- Carries one rotor of a small quadcopter, used outdoors. Datum: the shaft's lower end, z up, mm.
- Two ball bearings, bore 1.5: z 0 to 2 and z 8.5 to 10.5.
- Plastic drive gear between them: bore 1.50, z 2 to 8.45, put on from the lower end. It must neither turn nor slip.
- Plastic rotor hub: bore 1.53, from z 11.65 to its closed end at 17.5. Over the top 1.8 the bore has a flat 0.47 from the axis. A 1.4 screw crosses the hub, square to the shaft, its axis 1.02 from the shaft's axis at z 13.7, and must keep the hub from lifting off.
- Load: 7 N mm of torque and 0.6 N of lift at 5,500 rpm.
- 400,000 a year.

Grass and damp ask for a steel that doesn't rust, and 400,000 a year asks for little waste, so the shaft is cut and sized from stainless wire and then ground where it must be exact. It is 17.5 mm long and 1.49 mm across, which slides into both bearings.

The gear is held by a knurl of 1.56 mm, 0.06 over its bore. The knurl runs from z 3 to 7.5 only, so it stays inside the gear and off the bearings, with a short cone below it as a lead-in.

At the top a flat, 0.45 mm from the axis and 2 mm long, drives the hub. It also lines the hub's cross hole up with a notch, whose floor is 0.3 mm from the axis. The notch is 1.35 mm high: the screw is only 1.29 mm wide where it crosses the shaft's surface. What is left is 1.045 mm thick, and a round pin of that size would see 31 MPa from 7 N mm.

CAD program (OpenSCAD, mm):

```openscad
// Rotor shaft.

$fn = 96;
eps = 0.01;

ABS_WALL = 0.9;
LEAD_IN = 0.3;
RIM = 1.8;
ARM_FLOOR = RIM + ABS_WALL;
LOWER_BEARING_Z = ARM_FLOOR + 0.2;
SHAFT_D = 1.49;
SHAFT_L = 17.5;
SHAFT_FLAT = 0.45;
SHAFT_FLAT_L = 2;
SHAFT_CHAMFER = 0.25;
KNURL_D = 1.56;
KNURL = [3, 7.5];  // the band that the gear is pressed on
SHAFT_Z = LOWER_BEARING_Z;
SHAFT_NOTCH = 0.3;  // floor and width of the notch that the cross screw passes through
SHAFT_NOTCH_W = 1.35;
HUB_Z = 19.1;
CROSS_SCREW_Z = -2.5;

SHAFT_NOTCH_Z = HUB_Z + CROSS_SCREW_Z - SHAFT_Z;

module turned_shaft() {
    r = SHAFT_D / 2;
    rotate_extrude()
        polygon([
            [0, 0],
            [r - SHAFT_CHAMFER, 0],
            [r, SHAFT_CHAMFER],
            [r, KNURL[0] - LEAD_IN],
            [KNURL_D / 2, KNURL[0]],
            [KNURL_D / 2, KNURL[1]],
            [r, KNURL[1]],
            [r, SHAFT_L - SHAFT_CHAMFER],
            [r - SHAFT_CHAMFER, SHAFT_L],
            [0, SHAFT_L]
        ]);
}

module rotor_shaft() {
    difference() {
        turned_shaft();
        // the flat drives the hub, and lines its cross hole up with the notch
        translate([-SHAFT_D / 2, SHAFT_FLAT, SHAFT_L - SHAFT_FLAT_L])
            cube([SHAFT_D, SHAFT_D, SHAFT_FLAT_L + eps]);
        translate([-SHAFT_D / 2, SHAFT_NOTCH, SHAFT_NOTCH_Z - SHAFT_NOTCH_W / 2])
            cube([SHAFT_D, SHAFT_D, SHAFT_NOTCH_W]);
    }
}

rotor_shaft();
```
